We need the screw that carries and lifts a stool's seat. The datum is the underside of the boss beneath the seat, with up as positive.

**Above:** the boss is 30 mm thick, and the seat on top of it can be entered by 21 mm. Both are bored to suit you. An 8 mm dowel crosses the axis at +34 to carry torque into the seat.

**Below:** a wooden nut, 50 mm long, has its top at the datum when the seat is lowest. A plain guide lies from −180 to −206. Both will be cut to your thread, up to 40 mm across. A 9 mm thick stop disc goes on your lower end with a 5 x 40 wood screw; it ends the travel at the nut's underside.

Travel is at least 180 mm in at most 25 turns. The height must hold without a lock.

Loads are 1,600 N down, 99 N m of bending and 7.5 N m of torque. Rooms are heated. Make 5,000 a year.

Bending sets the thickness. At a 29 mm root, 99 N m gives 99,000 / 2,394 = 41 MPa; beech with its grain lengthwise breaks at about 105. A thread 3.5 mm deep brings the outside to 36 mm.

Pitch 9 covers 200 mm in 22 turns. Its slope is 9 / (π × 33) = 0.087, so with 45° flanks it holds at any friction over 0.06. Waxed beech has more. The threaded part is 250 mm long: 200 of travel plus the 50 mm nut.

The bar is turned, and the thread cut in many passes, with 1 mm flat crests that don't chip as sharp ones would. The tenon is 28.9 mm thick, nearly the thread's root, and 50 mm long. It goes through the boss and 20 mm into the seat, with 0.1 mm for glue. An 8 mm cross hole takes the dowel. The lower end has a 3.5 mm pilot, 33 mm deep, and a 2 mm chamfer.

CAD program (CadQuery, mm):

```python
"""Spindle. The shoulder is on z = 0, the tenon above it and the thread below."""

from math import radians, tan
import cadquery as cq

BOARD = 30
THREAD_D = 36
PITCH = 9
THREAD_DEPTH = 3.5
THREAD_ANGLE = 90  # the flanks wedge, so the screw locks itself at any friction over 0.06
THREAD_FLAT = 1
THREAD_LENGTH = 250
TIP_CHAMFER = 2
SPIGOT = 20
PIN_D = 8
GLUE_PLAY = 0.1  # room for the glue in sockets and mortises
LEAD_IN = 1  # chamfer of tenon and dowel
CAP_T = 9
PILOT_D = 3.5
PILOT_OVER = 1  # a pilot hole runs on past the screw's tip
CAP_SCREW = 40  # through the end cap into the spindle
SPINDLE_TENON = BOARD + SPIGOT
PIN_Z = BOARD + PIN_D / 2  # above the spindle's shoulder
ROOT_D = THREAD_D - 2 * THREAD_DEPTH
CAP_PILOT = CAP_SCREW - CAP_T + 2 * PILOT_OVER


def thread_turn(floor_r, way):
    """One turn of thread groove with its floor at floor_r; it opens outward (way = 1) or inward (-1)."""
    depth = THREAD_DEPTH + 0.25
    narrow = THREAD_FLAT / 2
    wide = narrow + depth * tan(radians(THREAD_ANGLE / 2))
    mouth_r = floor_r + way * depth
    path = cq.Workplane(obj=cq.Wire.makeHelix(PITCH, PITCH, floor_r))
    return (
        cq.Workplane("XZ")
        .polyline([(floor_r, -narrow), (mouth_r, -wide), (mouth_r, wide), (floor_r, narrow)])
        .close()
        .sweep(path, isFrenet=True)
    )


groove = thread_turn(ROOT_D / 2, 1)
pin_hole = cq.Workplane("YZ", origin=(0, 0, PIN_Z)).circle(PIN_D / 2).extrude(THREAD_D, both=True)

spindle = (
    cq.Workplane("XY")
    .circle(THREAD_D / 2)
    .extrude(-THREAD_LENGTH)
    .faces("<Z")
    .edges()
    .chamfer(TIP_CHAMFER)
    .faces(">Z")
    .workplane()
    .circle((ROOT_D - GLUE_PLAY) / 2)
    .extrude(SPINDLE_TENON)
    .faces(">Z")
    .edges()
    .chamfer(LEAD_IN)
    .cut(pin_hole)
    .faces("<Z")
    .workplane()
    .hole(PILOT_D, CAP_PILOT)
)
for turn in range(THREAD_LENGTH // PITCH + 3):
    spindle = spindle.cut(groove.translate((0, 0, -turn * PITCH)))

result = spindle
```
